- In a tubular battery housing of 76.2 mm bore, this part holds the rear end of the pack and carries its connector. It comes out with the lid.
- Pack: 45 x 56 x 145 mm, 0.48 kg, corners rounded to 4. Its axis lies 3.5 off the tube's, toward one of the posts, with the 45 side in that direction. Its front end stands in a cup with like ribs, which keep it from turning by more than 5 degrees, and against a foam pad, 40 x 50 x 5, squeezed to 3.5. The pad presses it onto this part with up to about 100 N (2000 mm² at 0.05 N/mm², for a soft foam), and it pushes back with about 10 N more when the vehicle is jerked.
- Posts: two with M3 threads, at radius 32.7, opposite each other.
- Connector: 8 x 16 x 24, half of its length beside the pack, centred 24 from the axis on the side away from the pack's offset, and 14.5 to the left in one housing, to the right in the other.
- A diode module, 32 x 24 x 7, is glued to the lid side.
- When the lid closes, the pack may lie anywhere in the bore and must find its place unaided.
- 60 a year.

The hard part is closing blind onto a loose pack. In the bore the pack can lie up to about 9 mm from its proper place, so I give it four pairs of ribs with ramps. They rise at most 12 mm over 21, about 30 degrees, and end in straight guides with 0.5 mm of play a side.

The guides reach 17 above the lid side, because the connector reaches to 16: if they stopped at 12, the ramps would still let the pack's end overlap it by up to 1.8 mm there and catch. Their play also lets the pack turn by about 4 degrees, which alone would bring its end about 0.7 mm over the connector. So the wall at each connector pocket's outer end rises to 22, in line with the guides up to 17 and bevelled at 45 degrees from there.

With ribs that end 38 above the lid side, the lid must be drawn 86 before they leave the tube. Its supply cables are long enough for 85, so I ask their designer for 5 mm more.

Ribs, ramps and pockets in one piece suit powder-printed PA12, which also insulates. The base is an open ring, 74.2 in diameter and 4 thick, so it slides in the bore with 1 mm a side. A cross ties it together and takes the two screws. The gaps let leads through, and a small plate in the middle gives the diode module a surface to be glued to. With 110 N spread over the pack's 45 mm, the cross's 12 x 4 arm sees about 33 N/mm² beside that plate, against some 45 for PA12. That strength is for a short load, and the pad presses for good, so the arm may creep; but once it has given way by 1.5, the pad no longer presses, and the 10 N of a jerk make only 3 N/mm².

There are two connector pockets, one each side, with 0.15 mm for glue all round. Only one is used, but the same part then fits both housings.

The model, in CadQuery:

```python
"""Battery spacer.

It lies on its lid side, at z = 0, with the ribs up; the pack is offset toward -x.
With skirt = True the program makes the cup for the pack's front end, which has the foam pad.
"""

import math
import cadquery as cq

M3_CLEAR = 3.4
GLUE_GAP = 0.15
BATTERY = dict(post_r=32.7, posts=(0, 180))
PACK_W = 56
PACK_T = 45
PACK_OFFSET = -3.5
SPACER_R, SPACER_T, SPACER_RIM, PACK_PLAY = 37.1, 4, 3, 0.5
FINGER_L, FINGER_T, FINGER_W, FINGER_TIP = 34, 2.4, 12, 1.2  # below their ramps the ribs guide the pack from 1 above the connector
RAMP_L, RAMP_RISE = 21, 12  # 30 degrees at most, from wherever a pack can lie in the bore
SKIRT_L, SKIRT_T, SKIRT_ANGLE = 20, 1.4, 120
PACK_FOAM = (40, 50, 5)  # squeezed by 30%, it takes up the tolerance of the pack's length
PLUG_T = 8
PLUG_W = 16
PLUG_AT = (24, 14.5)
POCKET_BEVEL = 5
SIDES = (1, -1)


def polar(r, angle):
    return r * math.cos(math.radians(angle)), r * math.sin(math.radians(angle))


def outline(points, y=0):
    return cq.Workplane("XZ", origin=(0, y, 0)).polyline(points).close()


SPACER_SCREWS = [polar(BATTERY["post_r"], angle) for angle in BATTERY["posts"]]
skirt = False

spacer = cq.Workplane("XY").circle(SPACER_R).circle(SPACER_R - SPACER_RIM).extrude(SPACER_T)
spacer = spacer.union(cq.Workplane("XY").rect(3 * SPACER_R, FINGER_W).extrude(SPACER_T))
middle = cq.Workplane("XY", origin=(PACK_OFFSET, 0, 0))
spacer = spacer.union(middle.rect(FINGER_W, 3 * SPACER_R).extrude(SPACER_T))
pad = PACK_FOAM[:2] if skirt else (PACK_T / 2, PACK_W / 2)
spacer = spacer.union(middle.rect(*pad).extrude(SPACER_T).edges("|Z").fillet(3))
if not skirt:
    plugs = cq.Workplane("XY").pushPoints([(PLUG_AT[0], s * PLUG_AT[1]) for s in SIDES])
    spacer = spacer.union(plugs.rect(PLUG_T + 2 * SPACER_RIM, PLUG_W + 2 * SPACER_RIM).extrude(SPACER_T))
    spacer = spacer.cut(plugs.rect(PLUG_T + 2 * GLUE_GAP, PLUG_W + 2 * GLUE_GAP).extrude(SPACER_T))

top = SPACER_T + FINGER_L
for angle, half in ((0, PACK_T / 2), (90, PACK_W / 2), (180, PACK_T / 2), (270, PACK_W / 2)):
    along, across = polar(PACK_OFFSET, -angle)
    face, bore = half + PACK_PLAY, math.sqrt(SPACER_R ** 2 - (abs(across) + FINGER_W / 2) ** 2) - along
    rib = [(face, 0), (face, top - RAMP_L), (min(face + RAMP_RISE, bore - FINGER_TIP), top), (2 * SPACER_R, top), (2 * SPACER_R, 0)]
    for s in SIDES:
        finger = outline(rib, s * (FINGER_W - FINGER_T) / 2).extrude(FINGER_T / 2, both=True)
        spacer = spacer.union(finger.rotate((0, 0, 0), (0, 0, 1), angle).translate((PACK_OFFSET, 0, 0)))

if skirt:  # open where the pack's corners come near the bore
    wall = [(SPACER_R - SKIRT_T, 0), (SPACER_R + 1, 0), (SPACER_R + 1, SPACER_T + SKIRT_L), (SPACER_R - 0.9, SPACER_T + SKIRT_L), (SPACER_R - SKIRT_T, SKIRT_L)]
    spacer = spacer.union(outline(wall).revolve(2 * SKIRT_ANGLE, (0, 0, 0), (0, 1, 0)).rotate((0, 0, 0), (0, 0, 1), -SKIRT_ANGLE))
else:  # the pockets' outer ends rise past the connector, and keep a turned pack off it
    face, guide = PACK_OFFSET + PACK_T / 2 + PACK_PLAY, top - RAMP_L
    wall = [(face, 0), (face, guide), (face + POCKET_BEVEL, guide + POCKET_BEVEL), (SPACER_R, guide + POCKET_BEVEL), (SPACER_R, 0)]
    for s in SIDES:
        y = s * (PLUG_AT[1] + (PLUG_W + SPACER_RIM + GLUE_GAP) / 2)
        spacer = spacer.union(outline(wall, y).extrude((SPACER_RIM - GLUE_GAP) / 2, both=True))

envelope = outline([(0, 0), (SPACER_R - 0.6, 0), (SPACER_R, 0.6), (SPACER_R, top - 2), (SPACER_R - 0.3, top), (0, top)])
spacer = spacer.intersect(envelope.revolve(360, (0, 0, 0), (0, 1, 0)))
spacer = spacer.cut(cq.Workplane("XY").pushPoints(SPACER_SCREWS).circle(M3_CLEAR / 2).extrude(SPACER_T))

result = spacer
```
